The plug is the turning core of a pin tumbler padlock. Datum: plug axis, z = 0 at the outer face, x toward the pins.

- Body bore 9 mm, with an 11 × 1.6 mm recess at the face.
- Key blade 5.8 × 2 mm, from x = −4.38 to 1.42. Grooves with 45° walls: on the −y face 0.5 deep above x = −1.08 and below −3.98; on the +y face 0.4 deep from −3.18 to −2.08.
- Five 2.42 mm round-tipped pins at z = 3.9 to 17.5, pitch 3.4. The longest is 5 mm. With no key, drivers must enter the plug by 0.6 mm.
- A fixed 2.48 mm cross pin at z = 21.2, tip at x = 2.6, must hold the plug lengthwise and stop its turn within 90°.
- Two bolt hooks, faces at x = −0.8 (y > 0) and 0.8 (y < 0), between z = 25.04 and 27.25. Draw each at least 1.3 mm.
- A 0.5 mm disc lies under the bolts.
- Twist 1 N m; 200,000 yearly.

Brass C360 turns and broaches cleanly. The plug is turned to 8.94 mm for 0.06 mm of play, with a 10.8 × 1.5 mm flange.

At 24.4 mm long it leaves 0.64 mm under the bolts for the disc. Two round-ended lugs, 1.6 mm wide and 2.6 mm high, stand 1.95 mm off the axis. A 60° turn moves each hook 1.95 × sin 60° = 1.69 mm.

The keyway follows the blade with 0.06 mm of play and one section right through, as broaching needs. A 0.6 mm lead-in at 30° guides the key.

Pin holes of 2.5 mm stop at x = −1.15. The round tips dip 0.19 mm into the keyway there, so the longest pin ends at 3.66 and its driver enters by 0.8 mm.

The cross pin runs in a 2.51 mm slot, which allows 0.03 mm of end play. One end of the slot is upright and the other a ramp that lies along the pin at 60°.

The model, in FreeCAD:

```python
"""Plug."""

import FreeCAD as App
import Part
from FreeCAD import Vector
from math import cos, radians, sin, tan

FIRST_PIN, PIN_PITCH = 3.9, 3.4  # as the key's cuts
CHAMBER_D = 2.5
PIN_Z = [FIRST_PIN + i * PIN_PITCH for i in range(5)]
RETAINER_Z = 21.2
PLUG_D, PLUG_L, PLUG_TURN = 8.94, 24.4, 60
FLANGE_D, FLANGE_L, FLANGE_CHAMFER = 10.8, 1.5, 0.3
LUG_W, LUG_RUN, LUG_Y, LUG_H = 1.6, 1.5, 1.95, 2.6  # the round end that drives stands at x = 0
PIN_FLOOR, KEYWAY_PLAY = -1.15, 0.06
MOUTH, MOUTH_ANGLE = 0.6, 30  # lead-in round the keyway, which also clears the radius at the key's shoulder
MOUTH_DEPTH = MOUTH / tan(radians(MOUTH_ANGLE))
END_PLAY, SLOT_FLOOR = 0.03, 0.1  # the retainer's slot keeps the pin holes in line with the chambers, both ways
KEY_T = 2
BLADE_W = 5.8
SHOULDER_W = 9.4
DEEPEST_CUT = 3.8
GROOVE_WALL = 45
FRONT_GROOVE = (0.4, 3, 0.5)  # floor from x to x; depth
BACK_REBATE = (-SHOULDER_W / 2, -2.5, 0.5)
REAR_GROOVE = (-1.7, -0.6, 0.4)
SHEAR = 4.42  # midway between a key pin that meets the bore and a driver that meets the rim of its hole
LONGEST_PIN = 5
KEY_BACK = SHEAR - LONGEST_PIN - DEEPEST_CUT
KEY_X = KEY_BACK + BLADE_W / 2
RETAINER_D = 2.48
SLOT_W = RETAINER_D + END_PLAY

X, Y, Z = Vector(1, 0, 0), Vector(0, 1, 0), Vector(0, 0, 1)


def wall_run(depth):
    return depth * tan(radians(GROOVE_WALL))


def keyway_section(z=0, play=KEYWAY_PLAY):
    """The blade's section with play all round, open through the plug's side."""
    half, t = BLADE_W / 2, KEY_T / 2
    front, _, front_deep = FRONT_GROOVE
    _, rebate, rebate_deep = BACK_REBATE
    left, right, rear_deep = REAR_GROOVE
    points = [
        (-half - 2, rebate_deep - t), (rebate, rebate_deep - t), (rebate + wall_run(rebate_deep), -t),
        (front - wall_run(front_deep), -t), (front, front_deep - t), (half, front_deep - t), (half, t),
        (right + wall_run(rear_deep), t), (right, t - rear_deep), (left, t - rear_deep),
        (left - wall_run(rear_deep), t), (-half - 2, t),
    ]
    corners = [Vector(KEY_X + x, y, z) for x, y in points]
    return Part.makePolygon(corners + corners[:1]).makeOffset2D(play, 2)  # 2: sharp corners


def round_slot(centre, along, across, length, width):
    """A round-ended outline; length is over the ends."""
    r = width / 2
    end, side = along * (length / 2 - r), across * r
    a, b = centre - end, centre + end
    return Part.Wire([
        Part.LineSegment(a - side, b - side).toShape(),
        Part.Arc(b - side, b + along * r, b + side).toShape(),
        Part.LineSegment(b + side, a + side).toShape(),
        Part.Arc(a + side, a - along * r, a - side).toShape(),
    ])


def slot_reach(x):
    """How far toward -y the retainer's slot runs at the height x: its ramp lies along the pin at the full turn."""
    return (RETAINER_D / 2 + x * sin(radians(PLUG_TURN))) / cos(radians(PLUG_TURN))


def slot_section(x):
    centre = Vector(x, (RETAINER_D / 2 - slot_reach(x)) / 2, RETAINER_Z)
    return round_slot(centre, Y, Z, RETAINER_D / 2 + slot_reach(x), SLOT_W)


keyway = Part.Face(keyway_section()).extrude(Z * PLUG_L)
mouth = Part.makeLoft(
    [keyway_section(play=KEYWAY_PLAY + MOUTH), keyway_section(z=MOUTH_DEPTH)], True, True
)
pin_holes = [Part.makeCylinder(CHAMBER_D / 2, PLUG_D, Vector(PIN_FLOOR, 0, z), X) for z in PIN_Z]
# retainer's slot: its upright end and its ramp stop the turn
retainer_slot = Part.makeLoft([slot_section(x) for x in (SLOT_FLOOR, FLANGE_D / 2)], True, True)

flange_chamfer = Part.makeCone(FLANGE_D / 2 - FLANGE_CHAMFER, FLANGE_D / 2, FLANGE_CHAMFER)
flange = Part.makeCylinder(FLANGE_D / 2, FLANGE_L - FLANGE_CHAMFER, Vector(0, 0, FLANGE_CHAMFER))
barrel = Part.makeCylinder(PLUG_D / 2, PLUG_L)
lugs = [
    Part.Face(round_slot(Vector(x, y, PLUG_L), X, Y, LUG_RUN + LUG_W, LUG_W)).extrude(Z * LUG_H)
    for x, y in [(LUG_RUN / 2, LUG_Y), (-LUG_RUN / 2, -LUG_Y)]
]

plug = barrel.multiFuse([flange_chamfer, flange] + lugs).removeSplitter()
for tool in [keyway, mouth] + pin_holes + [retainer_slot]:
    plug = plug.cut(tool)

result = plug.removeSplitter()
Part.show(result)
```
